A belt slides straw stalks over a slot, where a blade bends them down. Design the rear support for belt and rollers.

Datum: blade plane, at the rollers' axis height; x rearward, y right, z up.
- Belt: 3 mm round, at x 69, its underside at z 8.5.
- Roller axes: y -232 (idler, in a 10 mm flanged bush) and y 186 (driven). Leave 150 mm or more between this support and its front partner, at equal distances from the blade.
- Gearmotor behind the driven end: 6 mm shaft, M3 at y ±9 from the axis, z -9 and 24.
- Keep 50 mm clear behind the blade.
- Fixing: the underside of a slotted rail for M5, z -26, x 109 to 129.
- Drive motors below z -34, outward from y ±205.

The straw presses down with 63 N near the slot. The belt must not fall in. Half a kilogram or more is welcome here, as it holds the tail down. Ten a year.

Belt bed, roller plate and foot can be one bent sheet, so nothing has to be lined up afterwards. It is 2 mm DC01 steel, laser-cut, bent and painted black. Steel makes it about 0.64 kg; aluminium would give 0.22 and lose the wanted weight.

- The web stands at x 77. An ear at each end carries a roller; the driven one rises to z 29 for the motor's screws. Reliefs of 3 mm part the ears from the bend.
- The bed's top is at z 8.5, right under the belt.
- Its lip rises 15 degrees toward the slot, to 1.1 mm below the belt's top. It keeps the belt in, and takes the stalks off it as they bend. The edge ends about 57 mm from the blade.
- The foot ends 2 mm short of the rail's far face, and has three M5 holes. It stops at y -200, short of the drive motor.

The foot hangs under the rail, so it bends most at its screws, at x 119: 63 × 62/235 = 17 MPa, with the three holes taken off the section.

CAD program (CadQuery, mm):

```python
"""Rear tray. Origin in the web's rear face (the brief's x 77), at the rollers' axis height; here x runs to the left, y up and z toward the blade."""

import math
import cadquery as cq

HALF = 10
CLEAR = {3: 3.4, 4: 4.5, 5: 5.5, 6: 6.6, 8: 8.4}
SIDE_Y = 270
LOW_Z = 66
REAR_X = 280
TRAY_RAIL_X = 74
PLATE_Y = SIDE_Y + HALF
MOTOR_SHAFT = 6
TRACK_MOTOR_L = 75
FEED_MOTOR_HOLES = [(v, up) for v in (-9, 9) for up in (9, -24)]  # worm gearmotor: four M3 on 18 x 33
MAST_X = 183
MAST_FRONT = MAST_X - HALF
CARRIAGE_H = 13
RAM_X = MAST_FRONT - CARRIAGE_H
SHEET_T, BEND_R = 2, 2
BLADE_X = RAM_X + SHEET_T / 2
TRAY_SLOT, TRAY_SPAN = 114, 2 * (BLADE_X - TRAY_RAIL_X - HALF)
BELT_Z = 82
BELT_ENDS = (-232, 186)
BELT_ROOT = 17
TRAY_LIP, TRAY_LIP_BEND = 7, -15  # it rises toward the slot, to just under the belt's top
LIP_REACH = TRAY_LIP * math.cos(math.radians(TRAY_LIP_BEND)) - (BEND_R + SHEET_T) * math.sin(math.radians(TRAY_LIP_BEND))
TRAY_FLAT = round((TRAY_SPAN - TRAY_SLOT) / 2 - BEND_R - SHEET_T - LIP_REACH)
TRAY_WEB = (LOW_Z - HALF + BEND_R - BELT_Z, BELT_ROOT / 2 - BEND_R - SHEET_T)  # from the rollers' axes
TRAY_EAR, TRAY_RELIEF, TRAY_SCREWS = (14, 10, 29), 3, (-160, -10, 140)  # ear: half width, height, height at the motor
TRAY_FOOT = REAR_X - BLADE_X - TRAY_SPAN / 2  # out to the rear rail's slot
BELT_BUSH = (8, 10, 15, 3)  # bore, outside, flange, length under the flange


def polar(r, degrees, centre=(0, 0)):
    return (centre[0] + r * math.cos(math.radians(degrees)), centre[1] + r * math.sin(math.radians(degrees)))


def bent(x, start, heading, runs, angles):
    """Section of bent sheet, drawn across the tray at x. Its underside starts at start; runs are the flats between the bends; a positive angle bends up."""
    section, here, upper = cq.Workplane("YZ", origin=(x, 0, 0)).moveTo(*start), start, []
    for run, angle in zip(runs, [*angles, 0]):
        there = polar(run, heading, here)
        section = section.lineTo(*there)
        upper.append([polar(SHEET_T, heading + 90, here)])
        end = polar(SHEET_T, heading + 90, there)
        if angle:
            side = math.copysign(90, angle)
            under, over = (BEND_R + SHEET_T, BEND_R) if angle > 0 else (BEND_R, BEND_R + SHEET_T)
            centre = polar(under, heading + side, there)
            middle, here = [polar(under, heading - side + angle * f, centre) for f in (0.5, 1)]
            section = section.threePointArc(middle, here)
            upper.append([polar(over, heading - side + angle / 2, centre), end])
            heading += angle
    section = section.lineTo(*end)
    for points in reversed(upper):
        section = section.lineTo(*points[0]) if len(points) == 1 else section.threePointArc(*points)
    return section.close()


TRAY_BED = (BELT_ENDS[0] + TRAY_EAR[0] + TRAY_RELIEF, BELT_ENDS[1] - TRAY_EAR[0] - TRAY_RELIEF)
FOOT_RUN, FOOT_ENDS = TRAY_FOOT + HALF - 2 - BEND_R, (TRACK_MOTOR_L + 5 - PLATE_Y, TRAY_BED[1])  # it passes between the track motors


def tray_web():
    """The upright of the rear tray, seen from the slot: an ear at each end for the rollers, one with the motor."""
    (low, high), (half, ear, motor_ear), (idle, driven) = TRAY_WEB, TRAY_EAR, BELT_ENDS
    relief = high - SHEET_T
    points = [(idle - half, low), (driven + half, low), (driven + half, motor_ear), (driven - half, motor_ear), (driven - half, relief), (TRAY_BED[1], relief), (TRAY_BED[1], high),
              (TRAY_BED[0], high), (TRAY_BED[0], relief), (idle + half, relief), (idle + half, ear), (idle - half, ear)]
    return (
        cq.Workplane("XY")
        .polyline([(-y, z) for y, z in points]).close()
        .pushPoints([(-idle, 0)]).circle(BELT_BUSH[1] / 2)
        .pushPoints([(-driven, 0)]).circle((MOTOR_SHAFT + 2) / 2)
        .pushPoints([(v - driven, -up) for v, up in FEED_MOTOR_HOLES]).circle(CLEAR[3] / 2)
        .extrude(SHEET_T)
    )


bed = bent(-TRAY_BED[1], (TRAY_WEB[1] - 1, 0), 0, (1, TRAY_FLAT, TRAY_LIP), (90, TRAY_LIP_BEND)).extrude(TRAY_BED[1] - TRAY_BED[0])
foot = bent(-FOOT_ENDS[1], (TRAY_WEB[0] + 1, SHEET_T), 180, (1, FOOT_RUN), (90,)).extrude(FOOT_ENDS[1] - FOOT_ENDS[0])
screws = cq.Workplane("XZ").pushPoints([(-y, -TRAY_FOOT) for y in TRAY_SCREWS]).circle(CLEAR[5] / 2).extrude(BELT_Z)

result = tray_web().union(bed).union(foot).cut(screws)
```
